Job: stiffen the joint at the top of a gantry column against sideways sway of the beam it carries.

Measure from the middle of the column's outer face, at the underside of its head flange. The column is a steel tube with a 5 mm wall, 180 mm wide on this face, and free for 300 mm downward. A fillet weld joins it to the flange all round. The flange is 12 mm thick and overhangs the face by 60 mm. Two M10 screws with 20 mm washers come up through it from below, 32 mm out and 45 mm to each side. An 8 mm dowel hole is reamed from below, 32 mm out and 22 mm to one side. Spanner and reamer need their room.

The head's drive can push the beam sideways with 1700 N at stall. Each column takes half, on a height of 385 mm: up to 330 N m at this joint, in both directions. Two columns per machine, 240 pieces a year, welded and painted.

One upright web in the middle of the face does the job, because there it stays clear of both screws and the dowel. It is a triangle, 52 mm along the flange and 110 mm down the column. The 52 leaves 8 mm of flange for the weld to run round the tip; the long leg spreads the force down the tube's wall.

The outer screws pull with 330 N m / 0.184 m = 1.8 kN, taking the same row on the far side as the pivot. Over the web's root of 12 x 100 mm that is 1.5 MPa of shear, and the lever of 32 mm adds 2.9 MPa of bending, so the web is there for stiffness.

At 12 mm thick it matches the flange. Its side stands 6 mm from the middle and the dowel hole begins at 18, which leaves 12 mm for the reamer. It is laser-cut from S235 plate, with no machining.

A square inner corner lands on the weld between tube and flange, which is about 5 mm on each leg, and this holds the web some 2.5 mm off both. So that corner is cut off in the outline, 10 x 10 mm at 45 degrees, which clears the weld by 3.5 mm and leaves 100 mm of root on the column.

CAD program (OpenSCAD, mm):

```openscad
// Head gusset, lying on its side.
//
// x runs out along the flange and y down the column, from the corner between them;
// the middle of the column's face is at z = 6.

$fn = 96;

PLATE = 12;
HEAD_GUSSET = [52, 110];
WELD_CORNER = 10;  // cut off, to clear the weld between tube and flange

// A flat cut from sheet: its corners.
module plate(outline, t) {
    linear_extrude(height = t)
        polygon(outline);
}

size = HEAD_GUSSET;

plate([[WELD_CORNER, 0], [size[0], 0], [0, size[1]], [0, WELD_CORNER]], PLATE);
```
